The last gear of a small servo carries 1.96 N m at stall from an eleven-tooth pinion of module 0.5, shifted out by 0.4 module, 11.25 mm from its axis. With z = 0 at the lower face of a ball bearing 10 mm across and 3 mm wide, with rings 0.45 mm thick, which supports the gear from inside, the pinion's teeth reach from 1.75 to 6.0 mm; the output shaft enters from above with a hexagon 5.53 mm over its flats, one pair only 5.23, from z = 3.2 to 5.5. A stop pin with a 1.97 mm shank, 2.6 mm long, stands 6.4 mm from the axis, square to the closer flats, and takes 306 N; the gear has a greased space of 9 mm radius, and 100,000 are needed yearly.

The centres call for 2 x 11.25 / 0.5 - 11 = 34 teeth, shifted in by 0.4 module to match the pinion. That makes the gear 17.6 mm across, 0.2 mm inside its space. The rim is 4 mm wide and shares 3.75 mm with the pinion.

The tooth load at stall is 1.96 / 0.0085 = 231 N, so the gear is 16MnCr5, hobbed and case-hardened.

A hub 11.6 mm across reaches 1.5 mm below the rim, so that the whole bearing fits inside. Its seat is ground to 10.01 mm, a slip fit, and a relief above it clears the bearing's inner ring. The broached hexagon keeps its closer pair of flats at 5.2 mm, which clocks the shaft to the stop pin.

The stop pin's hole is 2 mm across and leaves 0.32 mm of hard steel to the nearest tooth root. A press fit could crack that, so the pin slips in and is bonded.

The part in FreeCAD (millimetres):

```python
"""Output gear. Origin: on the axis, in the rim's lower face, 1.5 above the bearing's lower face."""

import FreeCAD as App
import Part
from FreeCAD import Vector
from math import acos, cos, degrees, pi, radians, sin, tan

LEAD_IN, FLOAT = 0.3, 0.2  # the float is spare depth under the stop pin
STAGE_4 = (0.5, 11, 34)
PRESSURE_ANGLE, SHIFT, BACKLASH = 20, 0.4, 0.025  # pinions are shifted out, wheels in; each tooth is thinned
SLIP = 0.01
OUT_GEAR_H = 4
HUB_D = 11.6
HUB_H = 1.5
STOP_R = 6.4
STOP_D = 2
STOP_SHANK_L = 2.6
HEX_FLATS = 5.5
HEX_KEY_FLATS = 5.2
SHAFT_STUB_H = 2.3
BEARING_D = 10
BEARING_H = 3
RING_WALL = 0.45

Z = Vector(0, 0, 1)


def polar(radius, angle):
    return Vector(radius * cos(angle), radius * sin(angle), 0)


def tip_d(module, teeth, shift):
    return module * (teeth + 2 + 2 * shift)


def spline(points):
    curve = Part.BSplineCurve()
    curve.interpolate(points)
    return curve.toShape()


def toothed(module, teeth, shift):
    """Outline of an involute gear, with a tooth on +x."""
    alpha, pitch_r, tip_r = radians(PRESSURE_ANGLE), module * teeth / 2, tip_d(module, teeth, shift) / 2
    base_r, root_r = pitch_r * cos(alpha), tip_r - 2.25 * module
    thickness = module * (pi / 2 + 2 * shift * tan(alpha)) - BACKLASH
    radii = [base_r + (tip_r - base_r) * (k / 4) ** 1.5 for k in range(5)]
    halves = [thickness / (2 * pitch_r) + tan(alpha) - alpha - tan(acos(base_r / r)) + acos(base_r / r) for r in radii]
    left = [polar(r, half) for r, half in zip(radii, halves)]
    right = [polar(r, -half) for r, half in zip(radii, halves)]
    root = polar(root_r, halves[0])
    next_root = polar(root_r, 2 * pi / teeth - halves[0])
    tooth = [
        Part.makeLine(polar(root_r, -halves[0]), right[0]),
        spline(right),
        Part.Arc(right[-1], Vector(tip_r, 0, 0), left[-1]).toShape(),
        spline(left),
        Part.makeLine(left[0], root),
        Part.Arc(root, polar(root_r, pi / teeth), next_root).toShape(),
    ]
    edges = [edge.rotated(Vector(), Z, degrees(2 * pi * i / teeth)) for i in range(teeth) for edge in tooth]
    return Part.Face(Part.Wire(edges))


def seat(d, mouth, floor, lead=LEAD_IN):
    """A blind bore about z with a lead-in at its mouth."""
    corners = [(0, mouth), (d / 2 + lead * tan(radians(30)), mouth), (d / 2, mouth + lead), (d / 2, floor), (0, floor), (0, mouth)]
    section = Part.Face(Part.makePolygon([Vector(r, 0, z) for r, z in corners]))
    return section.revolve(Vector(), Z, 360)


def hexagon():
    """The keyed hexagon, with its closer flats toward x, where the stop pin stands: the shaft fits two ways, half a turn apart."""
    x = HEX_KEY_FLATS / 2
    top = HEX_FLATS / 2 / cos(radians(30))
    y = top - x * tan(radians(30))
    corners = [(x, -y), (x, y), (0, top), (-x, y), (-x, -y), (0, -top), (x, -y)]
    return Part.Face(Part.makePolygon([Vector(a, b, 0) for a, b in corners]))


module, _, teeth = STAGE_4
gear = toothed(module, teeth, -SHIFT).extrude(Vector(0, 0, OUT_GEAR_H))
gear = gear.fuse(Part.makeCylinder(HUB_D / 2, HUB_H, Vector(0, 0, -HUB_H))).removeSplitter()
gear = gear.cut(seat(BEARING_D + SLIP, -HUB_H, BEARING_H - HUB_H))  # slips over the bearing
gear = gear.cut(Part.makeCylinder(BEARING_D / 2 - RING_WALL, OUT_GEAR_H - SHAFT_STUB_H))  # clears its inner ring
gear = gear.cut(hexagon().extrude(Vector(0, 0, OUT_GEAR_H)))

# the hexagon's lead-in; the cone's lower half lies within the hexagon
lead = 1.5 * LEAD_IN
flare = lead * tan(radians(30))
gear = gear.cut(Part.makeCone(HEX_KEY_FLATS / 2 - flare, HEX_KEY_FLATS / 2 + flare, 2 * lead, Vector(0, 0, OUT_GEAR_H - lead * 2)))

stop_depth = STOP_SHANK_L + FLOAT
gear = gear.cut(Part.makeCylinder(STOP_D / 2, stop_depth, Vector(STOP_R, 0, OUT_GEAR_H - stop_depth)))

result = gear
Part.show(result)
```
